- Stands along one side of a stack of film-wrapped copper bars in busbar trunking, grips it and takes away its heat.
- Datum: middle of the stack's side face; x outward, y along, z up.
- Stack: 110 mm high. Its thickness varies by 0.7 mm from one to the next. Grip alone must hold its 115 N of live bars lengthwise in a riser, with at least ten times in reserve; friction 0.2.
- Plates above and below: flat faces at z = ±59.5, 3 mm thick. Countersunk 5.3 mm pilot holes for self-piercing rivets at x = 19.5, y = ±116.7 and ±350.
- Hanger washers, 20 mm across, lie on the plate centred at x = 39.5.
- Both ends stop at y = ±398 against a gasket.
- A fault presses the stack outward with 2.5 bar for milliseconds.
- 6,000 a year.

The grip has to survive a stack of uncertain thickness, so the web itself is the spring. I extrude it in 6061-T6 with a 0.5 mm bow toward the bars. A press flattens it before riveting, and it then pushes with 7 to 8 kN. Two such faces hold about 3 kN by friction, against 115 N. The shape here is the riveted state, with the web flat.

The web is 4 mm thick. Over a 115 mm span, 2.5 bar gives 155 MPa, and the spring adds about 50; the alloy yields at 240.

The flanges reach 28 mm from the stack, 1.5 mm short of the hanger washers. They are left undrilled, so each rivet pierces them wherever the stack puts them. It flares inside the metal and pushes up a button 12 mm across and 2 mm high on the far side.

The part in CadQuery (millimetres):

```python
"""Side channel."""

import cadquery as cq

HEIGHT = 298
LENGTH = 800
COVER_WALL = 3
COVER_LIP = 27
EDGE_R, ROOT_R = 0.5, 1
CHANNEL_WALL, CHANNEL_FLANGE = 4, 28  # the flange clears an M10 washer and nut at the hanger holes
COVER_Z = HEIGHT / 2 - COVER_LIP  # inner face, from the middle of the section
CHANNEL_HEIGHT = COVER_Z - COVER_WALL
BAR_THICK = 3
EARTH_THICK = 1.5
WRAP = 0.5
LINER = 0.25
STACK_PITCH = BAR_THICK + 2 * WRAP
STACK = 4 * STACK_PITCH + 2 * LINER + EARTH_THICK
GASKET_GAP = 2
TIER_LENGTH = LENGTH - 2 * GASKET_GAP  # channels and tier plates
RIVET_D = 5.3
RIVET_HEAD = 7.8
RIVET_FLARE_D, RIVET_DEPTH = 6.5, 7.5  # as set
BUTTON_D, BUTTON_HEIGHT, BUTTON_DRAFT = 12, 2, 15  # what the rivet pushes into the riveter's die
RIVET_X, RIVET_INSET, RIVET_ROWS = 28.5, 50, 4
SIDES = (-1, 1)
RIVET_PITCH = (LENGTH - 2 * RIVET_INSET) / (RIVET_ROWS - 1)
RIVET_YS = [RIVET_INSET - LENGTH / 2 + row * RIVET_PITCH for row in range(RIVET_ROWS)]
CHANNEL_RIVETS = [(RIVET_X - STACK / 2, y) for y in RIVET_YS]
FLANGE = [(0, CHANNEL_HEIGHT / 2, EDGE_R), (CHANNEL_FLANGE, CHANNEL_HEIGHT / 2, EDGE_R),
          (CHANNEL_FLANGE, CHANNEL_HEIGHT / 2 - CHANNEL_WALL, ROOT_R),
          (CHANNEL_WALL, CHANNEL_HEIGHT / 2 - CHANNEL_WALL, CHANNEL_WALL)]


def make_cover_rivet():
    """As set: the head flush at z = 0; the shank passes a pilot hole, pierces the undrilled flange and flares in it."""
    shank, head, flare = RIVET_D / 2, RIVET_HEAD / 2, RIVET_FLARE_D / 2
    # solid, with the slug in its hollow shank
    return (
        cq.Workplane("XZ")
        .polyline([(0, 0), (0, -RIVET_DEPTH), (flare, -RIVET_DEPTH), (shank, -COVER_WALL), (shank, shank - head),
                   (head, 0)])
        .close()
        .revolve(360, (0, 0, 0), (0, 1, 0))
    )


def channel_blank():
    """The channel along y, cut to length."""
    section = [(x, -z) for x, z, _ in FLANGE] + [(x, z) for x, z, _ in FLANGE[::-1]]
    blank = cq.Workplane("XZ").polyline(section).close().extrude(TIER_LENGTH / 2, both=True)
    for x, z, radius in FLANGE:
        for side in SIDES:
            blank = blank.edges(cq.selectors.NearestToPointSelector((x, 0, side * z))).fillet(radius)
    return blank


rivet = make_cover_rivet()
buttons = (
    cq.Workplane("XY", origin=(0, 0, CHANNEL_WALL - CHANNEL_HEIGHT / 2))
    .pushPoints(CHANNEL_RIVETS)
    .circle(BUTTON_D / 2)
    .extrude(BUTTON_HEIGHT, taper=BUTTON_DRAFT)
)
channel = channel_blank().union(buttons).union(buttons.mirror("XY"))
for x, y in CHANNEL_RIVETS:
    set_rivet = rivet.translate((x, y, CHANNEL_HEIGHT / 2 + COVER_WALL))
    channel = channel.cut(set_rivet).cut(set_rivet.mirror("XY"))

result = channel
```
